A mower's blade motor rides up and down in this carrier; its lower face and axis are the datum. In the top position an acetal bore, 84.4 mm wide, surrounds it from 20 to 74 mm, and after 30 mm of downward travel it must stop on the bore's upper end. The motor is 52 × 62 mm, with a 22 mm spigot 3 mm long and four M4 threads on a 36 mm circle, and is sealed by a 44 × 1.5 mm O-ring. A lifting nut with two M3 threads, ±8 mm, meets it from below at (0, −60, 104) and pushes with 150 N, or 300 N at a stall. The nut's 8 mm screw runs on upward and must pass through the carrier. A 6 mm rod at (−58, 0) stops rotation, and a 6 × 3 mm magnet belongs at (57, 0). Below, a blade guard takes four M4 screws on a 68 mm circle, and a rubber cuff needs a seat 80 mm across and 4 mm high. Wet below, dry inside. 50,000 yearly.

Aluminium carries the motor's heat away and gives a hard sliding face, so I die-cast the cup in A380. Only the 84 mm sliding face and the cuff's seat are turned, since those two need accuracy. The face has 0.2 mm of play all round and is long enough to fill the bore at both ends of travel.

A flange, 4 mm thick, starts at 104 mm and lands on the bore's end after 30 mm. Three ears grow from it for nut, rod and magnet. At a stall the nut's ear bends with 300 × 18 = 5.4 N m over a section 26 × 4 mm, or 78 MPa, which the alloy takes.

The floor is 3.5 mm thick, so the motor's spigot stays inside it, and it has the O-ring's groove. The guard's threads end blind in bosses, so no water climbs along them. The wall thins from 4.5 to 2.6 mm toward the top, which is the draft of the core.

CAD program (build123d, mm):

```python
"""Motor cup. Its lower face, the brief's datum, lies at z = 82."""

import math
from build123d import *

def ring(radius, count, start=0, at=(0, 0)):
    """Evenly spaced places on a circle."""
    return [(at[0] + radius * math.cos(a), at[1] + radius * math.sin(a)) for a in (math.radians(start + 360 * k / count) for k in range(count))]


DRAFT = math.tan(math.radians(1))
CAST_DRAFT = math.tan(math.radians(3))
CLEAR = {2.9: 3.2, 3.5: 3.9, 4: 4.5, 4.2: 4.6, 4.8: 5.2}
CUP_R, CUP_Z, CUP_FLANGE, GUARD_BOLT_R = 42, (82, 190), (47, 4), 34
CUFF = (40, 4)
MOTOR_BOLT_R = 18
SCREW_OFF = 60
ROD_OFF = 58
HOME_OFF = 57
MOTOR_BOLTS = ring(MOTOR_BOLT_R, 4, 45)
NUT_BOLTS = [(-8, -SCREW_OFF), (8, -SCREW_OFF)]


def oblong(x0, x1, y0, y1, radius):
    return [(x0, y0, radius), (x1, y0, radius), (x1, y1, radius), (x0, y1, radius)]


def outline(corners, z=0, inset=0):
    """The rounded outline through corners (x, y, radius), counter-clockwise, drawn in by inset."""
    points, arcs = [Vector(x, y, z) for x, y, _ in corners], []
    for k, corner in enumerate(points):
        a, b = (corner - points[k - 1]).normalized(), (points[(k + 1) % len(points)] - corner).normalized()
        turn = math.atan2(a.cross(b).Z, a.dot(b))
        corner = corner + Vector(0, 0, 1).cross(a + b) * (inset / (1 + a.dot(b)))
        reach = max(corners[k][2] - math.copysign(1, turn) * inset, 0.5) * math.tan(abs(turn) / 2)
        arcs.append(Edge.make_tangent_arc(corner - a * reach, a, corner + b * reach))
    return Wire([edge for k, arc in enumerate(arcs) for edge in (arc, Edge.make_line(arc @ 1, arcs[(k + 1) % len(arcs)] @ 0))])


def tapered(corners, *levels):
    """A solid on that outline through levels (z, inset)."""
    return Solid.make_loft([outline(corners, z, inset) for z, inset in levels], ruled=True)


def drafted(corners, root, tip, inset=0, draft=DRAFT):
    """A solid on that outline, which narrows by its draft from height root to height tip."""
    return tapered(corners, (root, inset), (tip, inset + draft * abs(tip - root)))


def spun(*profile, at=(0, 0)):
    """A profile of (radius, z) revolved about an upright axis."""
    return Solid.revolve(Face(Wire.make_polygon([(r, 0, z) for r, z in profile])), 360, Axis.Z).translate((*at[:2], 0))


def pegs(places, d, tip, root, draft=0.0):
    """Round bosses or holes, d across at height tip, widening by draft toward height root."""
    return [spun((0, tip), (d / 2, tip), (d / 2 + draft * abs(root - tip), root), (0, root), at=place) for place in places]


def cut(*shapes):
    add([solid for shape in shapes for solid in (shape if isinstance(shape, list) else [shape])], mode=Mode.SUBTRACT)


GUARD_BOLTS = ring(GUARD_BOLT_R, 4)
TAP_RUN = 1.4


def blind_m4(places, mouth, thread):
    return pegs(places, 4, mouth, mouth + thread) + pegs(places, 3.3, mouth, mouth + thread + math.copysign(TAP_RUN, thread))


CUP_FLOOR, CUP_LIP = CUP_Z[0] + 3.5, CUP_Z[1] - CUP_FLANGE[1]
HOME_MAGNET, MAGNET_HOLE, ROD_HOLE, GUARD_THREAD = (HOME_OFF, 0), 6.1, 6.2, 8.4


def cup_blank(stock=0):
    """The motor cup without its drilled holes; with stock, as it is cast."""
    low, high = CUP_Z
    rebate, shoulder = CUFF[0], low + CUFF[1]
    if stock:
        wall = [(rebate + stock, low), (rebate + stock + 0.2, shoulder - stock), (CUP_R + stock, shoulder - stock), (CUP_R + stock + 1.4, CUP_LIP)]
    else:
        wall = [(rebate - 0.5, low), (rebate, low + 0.5), (rebate, shoulder), (CUP_R - 0.5, shoulder), (CUP_R, shoulder + 1), (CUP_R, CUP_LIP)]
    with BuildPart() as part:
        add(spun((11.1, low), *wall, (CUP_FLANGE[0], CUP_LIP), (CUP_FLANGE[0] - 0.1, high), (CUP_R - 2.6, high), (CUP_R - 4.5, CUP_FLOOR), (11.1, CUP_FLOOR)))
        add([drafted(corners, CUP_LIP, high, 0, CAST_DRAFT) for corners in (oblong(-13, 13, -SCREW_OFF - 11, -CUP_R + 1, 6), oblong(-ROD_OFF - 8, -CUP_R + 1, -8, 8, 5), oblong(CUP_R - 1, HOME_OFF + 7, -7, 7, 4))])
        add(pegs(GUARD_BOLTS, 8.4, low + 13, CUP_FLOOR, CAST_DRAFT))
        cut(spun((21.7, CUP_FLOOR), (23.9, CUP_FLOOR), (23.8, CUP_FLOOR - 1.15), (21.8, CUP_FLOOR - 1.15)))  # for an O-ring 44 x 1.5 under the motor
        cut(pegs(MOTOR_BOLTS, CLEAR[4], low, CUP_FLOOR), pegs([(0, -SCREW_OFF)], 9.4, CUP_LIP, high, CAST_DRAFT))
    return part.part


with BuildPart() as part:
    add(cup_blank())
    cut(blind_m4(GUARD_BOLTS, CUP_Z[0], GUARD_THREAD), pegs(NUT_BOLTS, 3.4, CUP_LIP, CUP_Z[1]), pegs([(-ROD_OFF, 0)], ROD_HOLE, CUP_LIP, CUP_Z[1]), pegs([HOME_MAGNET], MAGNET_HOLE, CUP_LIP, CUP_Z[1]))

result = part.part
```
